Inside the telescoping stay of a tank lid, a compression spring pushes the channel up along a rod. Something must pass the spring's force into the channel and keep the rod centred.

- The channel is 1.21 mm steel, 17.1 mm wide between its side walls, and open at the back. The rod's axis is midway between them.
- The rod is 7.94 mm in diameter and slides 44 mm through this part at every stroke.
- The spring is 15.5 mm outside, of 2 mm wire, and bears from below with up to 190 N.
- Behind the channel's front wall, 10 mm above the spring's end, sits an M4 lock nut, 7 mm across flats, that must stay clear.
- The channel is zinc-plated with this part in it.
- 20,000 pieces a year.

The spring needs a flat face across the channel, and the channel's side walls are the nearest place to put its force. A small U does both: its web is the seat, its two cheeks lie against the walls and are spot-welded. It is stamped from 1.21 mm DC01 in a progressive die.

It is 17.1 mm wide outside, to fit between the walls. The cheeks point away from the spring and are 13 x 15 mm, room for a weld each. Each weld carries only 95 N, in shear. Between the cheeks the U is open, so the lock nut stays free.

The web has an 8.6 mm hole, 0.33 mm a side round the rod. That guides the rod yet lets it slide after plating. The hole is smaller than the spring's 11.5 mm bore, so the last turn has metal under it in front of and behind the rod; at the two folds the seat begins to round away.

The part in build123d (millimetres):

```python
"""Spring seat. Up the rod is +Y here; the spring bears on the web's face at y = 0."""

from math import sqrt
from build123d import *

G22 = 0.76
G18 = 1.21
PIN_HOLE = 5.2
LEG_H = 600
TANK_H = 262
RIM_Z = LEG_H + TANK_H
CURL_R = 2.3
KNUCKLE_R = CURL_R + G18
HINGE_Y, HINGE_Z, LID_ANGLE = 259, RIM_Z + KNUCKLE_R, 63
LID = dict(length=720, width=483, corner=70, depth=14, edge=5, t=G22, flange=23, lip=-7)
LID_TOP = LID["depth"] - KNUCKLE_R  # the lid's top above its hinge's axis
HAT_H = 15
WALL_PIN_Y, WALL_PIN_Z, LID_PIN_AT, LID_PIN_OFF = 208, 850, 272, 11
STAY_W = 19.5
SEAT_H = 13
SEAT_W = 15
SEAT_HOLE = 8.6
LEVER_Y = 28
LID_AT = Pos(0, HINGE_Y, HINGE_Z) * Rot(-LID_ANGLE, 0, 0)
HAT_Z = LID_TOP - G22 - HAT_H
LUG_AT = LID_AT * Pos(0, -LID_PIN_AT, HAT_Z - LID_PIN_OFF)
REACH = LUG_AT.position - Vector(0, WALL_PIN_Y, WALL_PIN_Z)
STAY_L = sqrt(REACH.length**2 - LEVER_Y**2)
SEAT_CHEEK = [(0, SEAT_W / 2, 0), (SEAT_H, SEAT_W / 2, 2), (SEAT_H, -SEAT_W / 2, 2), (0, -SEAT_W / 2, 0)]
SEAT_SPAN = STAY_W - 2 * G18


def section(points, t, radii=None):
    """Folded sheet of thickness t about a centre line."""
    with BuildSketch() as s:
        with BuildLine():
            FilletPolyline(*points, radius=radii or 1.5 * t)
        trace(line_width=t)
    return s.sketch


def u_section(width, base, tip, t):
    x, y = (width - t) / 2, base + (t / 2 if tip > base else -t / 2)
    return section([(-x, tip), (-x, y), (x, y), (x, tip)], t)


def pierce(places, d, depth=8):
    with Locations(*places):
        Cylinder(d / 2, depth, mode=Mode.SUBTRACT)


def folded(width, cheek, pins=(), hole=PIN_HOLE, profile=None):
    """A U of 18 gauge with two like cheeks, or another profile, pierced for pins at (y, z)."""
    base = cheek[0][0]
    tip = max((c[0] for c in cheek), key=lambda y: abs(y - base))
    with BuildPart() as p:
        with BuildSketch():
            add(profile or u_section(width, base, tip + (tip - base), G18))
        extrude(amount=2 * STAY_L, both=True)
        with BuildSketch(Plane.YZ):
            with BuildLine():
                FilletPolyline(*[c[:2] for c in cheek], radius=[c[2] for c in cheek[1:-1]])
                Line(cheek[-1][:2], cheek[0][:2])
            make_face()
            for pin in pins:
                with Locations(pin):
                    Circle(hole / 2, mode=Mode.SUBTRACT)
        extrude(amount=width, both=True, mode=Mode.INTERSECT)
    return p.part


with BuildPart() as p:
    add(folded(SEAT_SPAN, SEAT_CHEEK))
    pierce([Rot(90, 0, 0)], SEAT_HOLE)

result = p.part
```
